The long arm of a robot's folding camera lift runs from elbow to wrist, 555 mm between axes. Distances y are outward from the robot's centre plane.

- Elbow: a hollow shaft's flange, 44 mm across, ends at y 53. It has four M6 threads on a 33 mm circle and two 6 mm pins, 6 mm proud, on a 35 mm circle square to the arm.
- Wrist: a 12 mm pin in two 12 x 28 x 8 mm bearings, between y 58 and 74. The next body's face is at y 53, on a round boss 36 mm across about the pin.
- A 6 mm cable with a 10 mm plug comes through the shaft's 12 mm bore and leaves toward the robot 158 mm before the wrist. It must be covered but reachable.
- Below the axis line a tie bar passes at 30 mm. Within 200 mm of the wrist, the head passes 24 mm above the line.
- Moment at the elbow: 42 N m steady, 120 N m peak. The 6.8 kg at the wrist is centred 62 mm inboard of the arm.
- Rain. 100 a year.

Sag and twist move the camera's aim, so stiffness governs. I mill the arm from 6061 flat bar as a channel, 44 mm high and 24 mm deep, with 5 mm walls and a 4 mm floor. It stays inside both limits, and the channel holds the cable.

Its second moment of area is about 105,000 mm⁴. The wrist load of 67 N then bends it by 0.5 mm, and the 120 N m peak stresses it to about 25 MPa. An open channel twists easily under a load 62 mm to one side, so six M3 threads along the walls let a screwed cover close the section.

At the elbow a 3 mm recess centres the shaft's flange. Four M6 screws clamp it, and the two pins in close holes carry torque if the joint slips. At the wrist the arm thins to a 20 mm eye, 1 mm clear of the next body, with both bearings pressed in from outside.

The cable's exit is a 17 mm hole, so the plug passes before a rubber bush goes in.

The model, in build123d:

```python
"""Upper arm. X runs from the elbow's axis to the wrist's, and Z is up. Outward is -Y: the brief's y 74 is Y = -74 here."""

import math
from build123d import *

PITCH = {2: 0.4, 3: 0.5, 4: 0.7, 5: 0.8, 6: 1, 8: 1.25, 10: 1.5}  # ISO metric coarse
CLEAR = {2: 2.4, 3: 3.4, 4: 4.5, 5: 5.5, 6: 6.6, 8: 9}  # ISO 273 medium
COUNTER = {3: 6.5, 4: 8, 5: 10, 6: 11, 8: 15}  # counterbores for ISO 4762 heads
BEARINGS = {"625": (5, 16, 5, 8.5), "6001": (12, 28, 8, 17.1), "6004": (20, 42, 12, 27), "6204": (20, 47, 14, 28.6), "3204": (20, 47, 20.6, 28.6), "NA4905": (25, 42, 18, 30),
            "6801": (12, 21, 5, 14.9), "6804": (20, 32, 7, 23.8), "6805": (25, 37, 7, 28.8)}  # bore, outside, width, inner ring
DRIVE_PIN_D = 6
DRIVE_PIN_L = 12
DOWEL_PLAY = 0.02
LEAD_IN = 0.5  # chamfer on seats and shaft ends
RING_FIT = 0.01
CENTRE = [(0, 0)]


def polar(r, angle):
    return r * math.cos(math.radians(angle)), r * math.sin(math.radians(angle))


def ring(pcd, count, start=0):
    return [polar(pcd / 2, start + 360 * k / count) for k in range(count)]


def grid(xs, ys):
    return [(x, y) for x in xs for y in ys]


def both(v):
    return -v, v


def shifted(spots, by):
    return [(x + by[0], y + by[1]) for x, y in spots]


UPPER_L = 555
SHAFT_BORE = 12
SHAFT_FLANGE_D = 44
SHAFT_PCD = 33
DRIVE_PIN_PCD = 35
ARM_GRIP = 14
UPPER_ARM_Y, UPPER_ARM_H, UPPER_RECESS, UPPER_LEAD_DEPTH, UPPER_EXIT_X, UPPER_EXIT_D = (-74, -50), 44, 3, 13, 397, 17
ARM_FLOOR = 4
UPPER_COVER_STATIONS = (34, 268, 502)
UPPER_WALL = 5
UPPER_COVER_SCREWS = grid(UPPER_COVER_STATIONS, both(18))
BAR_T = 20
UPPER_BAR_H = 37
PLANES = {"z": Plane.XY, "y": Plane.XZ, "x": Plane.YZ}  # spots are (x, y), (x, z) and (y, z)
WAYS = {"x": Vector(1, 0, 0), "y": Vector(0, 1, 0), "z": Vector(0, 0, 1)}


def point(spot, level, axis="z"):
    return PLANES[axis].from_local_coords(spot) + WAYS[axis] * level


def polygon(points, r=0):
    with BuildSketch(mode=Mode.PRIVATE) as sketch:
        with BuildLine():
            FilletPolyline(*points, radius=r, close=True) if r else Polyline(*points, close=True)
        make_face()
    return sketch.sketch


def rect(x0, y0, x1, y1, r=0):
    return polygon([(x0, y0), (x1, y0), (x1, y1), (x0, y1)], r)


def discs(spots, d):
    with BuildSketch(mode=Mode.PRIVATE) as sketch:
        with Locations(*spots):
            Circle(d / 2)
    return sketch.sketch


def hull(*circles):
    """The outline round circles (spot, radius), given counter-clockwise."""
    pairs = list(zip(circles, [*circles[1:], circles[0]]))
    normals = [math.degrees(math.atan2(q[1] - p[1], q[0] - p[0]) - math.acos((r - s) / math.dist(p, q))) for (p, r), (q, s) in pairs]
    on = lambda centre, r, angle: shifted([polar(r, angle)], centre)[0]
    with BuildSketch(mode=Mode.PRIVATE) as sketch:
        with BuildLine():
            for k, ((p, r), (q, s)) in enumerate(pairs):
                a, b = normals[k - 1], normals[k]
                ThreePointArc(on(p, r, a), on(p, r, a + (b - a) % 360 / 2), on(p, r, b))
                Line(on(p, r, b), on(q, s, b))
        make_face()
    return sketch.sketch


def slot(p, q, w):
    return hull((p, w / 2), (q, w / 2))


def blended(r, *shapes, hollow=False):
    """The shapes as one, with the radius that a cutter leaves in the corners between them."""
    with BuildSketch(mode=Mode.PRIVATE) as sketch:
        for shape in shapes:
            add(shape)
        face = sketch.face()
        inside = lambda v: sum(face.is_inside(Vector(v) + Vector(polar(0.2, a + 1))) for a in range(0, 360, 10))
        fillet([v for v in sketch.vertices() if (inside(v) < 17 if hollow else inside(v) > 19)], r)
    return sketch.sketch


def laid(shape, level, axis="z"):
    return Pos(WAYS[axis] * level) * (PLANES[axis].location * shape)


def pad(shape, a, b, axis="z", mode=Mode.ADD):
    """Extrudes a sketch from level a to level b."""
    return extrude(laid(shape, a, axis), amount=b - a, dir=WAYS[axis], mode=mode)


def pocket(shape, a, b, axis="z"):
    pad(shape, a, b, axis, Mode.SUBTRACT)


def bore(spots, d, a, b, axis="z"):
    pocket(discs(spots, d), a, b, axis)


def seat(spots, d, a, b, axis="z"):
    """A fitting bore with a lead-in at level a."""
    bore(spots, d, a, b, axis)
    add([Solid.make_cone(d / 2 + LEAD_IN, d / 2, LEAD_IN, Plane(point(s, a, axis), z_dir=WAYS[axis] * math.copysign(1, b - a))) for s in spots], mode=Mode.SUBTRACT)


def tapped(spots, m, a, b, axis="z", blind=True):
    """A thread from level a to level b; a blind one is drilled deeper for the tap's lead."""
    bore(spots, m, a, b, axis)
    if blind:
        bore(spots, round(m - PITCH[m], 1), b, b + math.copysign(2 * PITCH[m], b - a), axis)


def counterbored(spots, m, top, bearing, end, axis="z"):
    bore(spots, COUNTER[m], top, bearing, axis)
    bore(spots, CLEAR[m], bearing, end, axis)


def drive_pins(turn=0):
    """They carry the torque between a pivot shaft's flange and its arm."""
    return ring(DRIVE_PIN_PCD, 2, 90 + turn)


def flange_seat(spot, face, inward, recess, back):
    """An arm's recess, pin holes and screw holes for a pivot shaft's flange."""
    floor = face + inward * recess
    seat([spot], SHAFT_FLANGE_D, face, floor, "y")
    counterbored(shifted(ring(SHAFT_PCD, 4, 45), spot), 6, back, floor + inward * ARM_GRIP, floor, "y")
    bore(shifted(drive_pins(), spot), DRIVE_PIN_D + DOWEL_PLAY, floor, floor + inward * (DRIVE_PIN_L / 2 + 1), "y")


def eye(spot, near):
    """The seat of a pair of 6001 bearings, pressed in from -Y."""
    _, outer, wide, _ = BEARINGS["6001"]
    seat([spot], outer - RING_FIT, near, near + 2 * wide, "y")
    bore([spot], outer - 4, near, near + BAR_T, "y")


def between_screws(half, a, b):
    """The channel of the upper arm or its cover widens between the cover's screws."""
    for start, end in zip(UPPER_COVER_STATIONS, UPPER_COVER_STATIONS[1:]):
        pocket(rect(start + 4, -half, end - 4, half, 7), a, b, "y")


(near, far), half = UPPER_ARM_Y, UPPER_ARM_H / 2
beam = [discs(CENTRE, SHAFT_FLANGE_D + 5), rect(0, -half, UPPER_L - 22, half, 8)]
with BuildPart() as arm:
    pad(blended(12, *beam), near, far, "y")
    pad(blended(7, *beam, slot((UPPER_L - 40, 0), (UPPER_L, 0), UPPER_BAR_H)), near, near + BAR_T, "y")
    flange_seat((0, 0), far, -1, UPPER_RECESS, near)
    eye((UPPER_L, 0), near)
    pocket(rect(28, 8 - half, UPPER_L - 34, half - 8, 7), near, far - ARM_FLOOR, "y")  # cable channel
    between_screws(half - UPPER_WALL, near, far - ARM_FLOOR)
    pocket(slot((0, 0), (36, 0), 9), near, near + UPPER_LEAD_DEPTH, "y")
    bore(CENTRE, SHAFT_BORE + 5, near, near + UPPER_LEAD_DEPTH, "y")  # for the cable bush
    bore(CENTRE, SHAFT_BORE, near, far, "y")
    bore([(UPPER_EXIT_X, 0)], UPPER_EXIT_D, near, far, "y")
    tapped(UPPER_COVER_SCREWS, 3, near, near + 8, "y")

result = arm.part
```
